Between flights the inflated wing is tied down by its nose. We need the left-hand point for the mooring line, 20 a year.

It sits on the upper skin, 134 mm left of the centreline and 1,055 mm ahead of the wing's datum. There the skin is 41 mm above the seam plane and falls away by roughly 40 degrees forward and 30 degrees outward. The skin is coated cloth over air at 0.3 bar, so nothing may pierce it.

The line is about 4 mm thick and is hitched on with cold hands, from any direction. In an 8 m/s wind one stud may have to hold the whole craft: 39 Pa x 1.88 m2 x 0.5, or about 40 N. Rain and sun are normal. Leave no edge that could chafe line or cloth.

A round stud takes a line from any side. I make it from sintered nylon, because its foot has to match a skin that slopes two ways, and the powder process shapes that without a tool.

The head is 18 mm across and the neck 12 mm. The neck leaves about 5 mm between two cones for the 4 mm line, so a hitch can't slip over the top. The profile's corners are rounded to 2 mm.

Below the neck it widens to a 28 mm foot, cut to the inflated skin and bonded on. That cut alone would leave the foot's rim sharp: under 40 degrees at the front, where a forward pull presses it into the cloth. That would miss the call for no chafing edge, so the rim is rounded to 0.5 mm all round. The cone between neck and foot is 7 mm high: one of 10 mm would run into the skin at the back, where it stands highest, and leave no upright wall for the rounding. The top stands 78 mm above the seam plane, so the line pulls about 24 mm above the skin. At 40 N that is about 1 N m, or some 0.5 MPa at the edge of a 27 mm round bond, which is what the rounding leaves across the foot. The neck hardly notices the load; the bond is what needs a pull test.

CAD program (FreeCAD, mm):

```python
"""Left nose stud. A mooring line is hitched under its head.
The origin is the middle of the stud's top: 134 left of the wing's datum, 1055 ahead of it and 78 above the seam plane. Y points forward, Z up."""

import FreeCAD as App
import Part
from FreeCAD import Vector
import math

CLOTH = 0.4
SEAM, EASE = 10, 1.5  # the welded flange all round, and how far the cloth's fold is eased where a cell rises from it
PITCH = 46  # width of a cell
DECK, DECK_REAR = 95, 410  # half the thickness of the body, and where its flat back ends
HINGE_X, HINGE_Y, HINGE_SWEEP = 600, -297, 6
BODY_RIBS = [(1105, 225, 20, DECK), (1104, 225, 19, DECK), (1096, 240, 17, DECK), (1066, 280, 11, DECK), (980, 290, 0, DECK),
             (858, 250, -15, 91), (738, 220, -34, 86), (664, 200, -54, 80), (606, 190, -88, 74), (548, 180, -175, 68)]
STUD_X, STUD_Y, STUD_TOP = 134, 1055, 78
STUD_CELL = 2  # the stud stands on the cell between ribs 2 and 3


class Section:
    def __init__(self, s, le, crest, deck, heel, te, h, belly):
        self.s, self.le, self.crest, self.deck = s, le, crest, deck
        self.heel, self.te, self.h, self.belly = heel, te, h, belly


def profile(c, lean):
    """Control points of the four curves of a section, on the cloth's outer face."""
    le, te = c.le + 0.6 * CLOTH * lean[0], c.te - 0.6 * CLOTH
    nose, tail = c.le - c.crest, c.deck - c.heel
    # in the arch the tail comes right down to the seam
    heel = c.heel - 0.6 * CLOTH * lean[1]
    curves = [[(le, 0), (le - 0.1 * nose, 0.6 * c.h), (le - 0.45 * nose, c.h), (c.crest, c.h)],
              [(c.crest, c.h), (c.deck, c.h)],
              [(c.deck, c.h), (c.deck - tail / 2, c.belly), (heel + 0.06 * tail, 0.62 * c.belly), (heel, 0)],
              [(heel, 0), ((2 * heel + te) / 3, 0), ((heel + 2 * te) / 3, 0), (te, 0)]]
    return [[Vector(c.s, y, z + CLOTH) for y, z in curve] for curve in curves]


def swell(a, b):
    """The crown section of the cell between ribs a and b. The air rounds a cell to a circle about the seam plane that passes through
    the edges of both webs, so it keeps its width at any pressure. The circle is drawn as a parabola"""
    c = Section((a.s + b.s) / 2, (a.le + b.le) / 2, (a.crest + b.crest) / 2, (a.deck + b.deck) / 2,
                (a.heel + b.heel) / 2, (a.te + b.te) / 2, (a.h + b.h) / 2, (a.belly + b.belly) / 2)
    bulge = math.sqrt((a.h ** 2 + b.h ** 2) / 2 + (b.s - a.s) ** 2 / 4) - c.h
    c.h += bulge
    c.belly += bulge
    return c


def eased(curves, folds):
    """The same run of curves with a short flat across each fold (the curve that follows it: how much it leans in plan)."""
    out = [curves[0]]
    for k, curve in enumerate(curves[1:], 1):
        if k in folds:
            corner = curve[0]
            legs = [(p - corner).normalize() for p in (out[-1][-2], curve[1])]
            a, b = (corner + leg * (EASE * (1 + (folds[k] - 1) * leg.y ** 2)) for leg in legs)
            out[-1:] = [[*out[-1][:-1], a], [a, b]]
            curve = [b, *curve[1:]]
        out.append(curve)
    return out


def bezier(points):
    curve = Part.BezierCurve()
    curve.setPoles(points)
    return curve.toShape()


def outline(before, c, after, ends, floor):
    """The closed outline of the body at section c, down to the floor."""
    lean = [math.hypot(1, (v - u) / (after.s - before.s)) for u, v in ((before.le, after.le), (before.heel, after.heel))]
    curves = profile(c, lean)
    front, rear = (Vector(c.s, y, CLOTH) for y in ends)
    run = eased([[front, curves[0][0]], *curves, [curves[-1][-1], rear]], {1: lean[0], 4: lean[1], 5: 1})
    low_front, low_rear = (Vector(c.s, y, floor) for y in ends)
    loop = [*run, [rear, low_rear], [low_rear, low_front], [low_front, front]]
    return Part.Wire([bezier(curve) for curve in loop])


def hinge_y(x):
    return HINGE_Y + (abs(x) - HINGE_X) * math.tan(math.radians(HINGE_SWEEP))


def body_ribs():
    """The right wing's ribs, from the middle outwards."""
    te = hinge_y(PITCH * len(BODY_RIBS)) + SEAM
    return [Section(PITCH * (k + 0.5), le, le - nose, min(DECK_REAR, le - nose - 40), heel, te, h, h)
            for k, (le, nose, heel, h) in enumerate(BODY_RIBS)]


def crown(ribs, k):
    """The crown between ribs k and k + 1, in the cells that stay smooth round the bay."""
    before, a, b, after = ribs[k - 1:k + 3]
    c = swell(a, b)
    c.le += (a.le + b.le - before.le - after.le) / 16
    c.heel += (a.heel + b.heel - before.heel - after.heel) / 16
    c.h = DECK
    return c


def wing_body(k):
    """The inflated cell between ribs k and k + 1, to shape the foot of what is bonded to it."""
    ribs = body_ribs()
    ends = (ribs[0].le + 4 * SEAM, ribs[0].te - 4 * SEAM)
    row = [crown(ribs, k - 1), ribs[k], crown(ribs, k), ribs[k + 1], crown(ribs, k + 1)]
    wires = [outline(*row[i:i + 3], ends, -SEAM) for i in range(3)]
    return Part.makeLoft(wires, True, False, False, 8)


def fillet_polyline(points, radius):
    """Edges of an open polyline with its inner corners rounded."""
    edges, start = [], points[0]
    for before, corner, after in zip(points, points[1:], points[2:]):
        u, v = (before - corner).normalize(), (after - corner).normalize()
        half = u.getAngle(v) / 2
        a = corner + u * (radius / math.tan(half))
        b = corner + v * (radius / math.tan(half))
        middle = corner + (u + v).normalize() * (radius / math.sin(half) - radius)
        edges += [Part.LineSegment(start, a).toShape(), Part.Arc(a, middle, b).toShape()]
        start = b
    edges.append(Part.LineSegment(start, points[-1]).toShape())
    return edges


points = [Vector(x, 0, z) for x, z in
          [(0, 0), (9, 0), (9, -8), (6, -11), (6, -16), (14, -23), (14, -65), (0, -65)]]
edges = fillet_polyline(points, 2)
edges.append(Part.LineSegment(points[-1], points[0]).toShape())
part = Part.Face(Part.Wire(edges)).revolve(Vector(0, 0, 0), Vector(0, 0, 1), 360)

body = wing_body(STUD_CELL)
body.translate(Vector(-STUD_X, -STUD_Y, -STUD_TOP))
part = part.cut(body)

rim = [e for e in part.Edges if isinstance(e.Curve, Part.BSplineCurve)]
part = part.makeFillet(0.5, rim)  # the foot's rim, which would chafe the cloth

result = part.mirror(Vector(0, 0, 0), Vector(1, 0, 0))
Part.show(result)
```
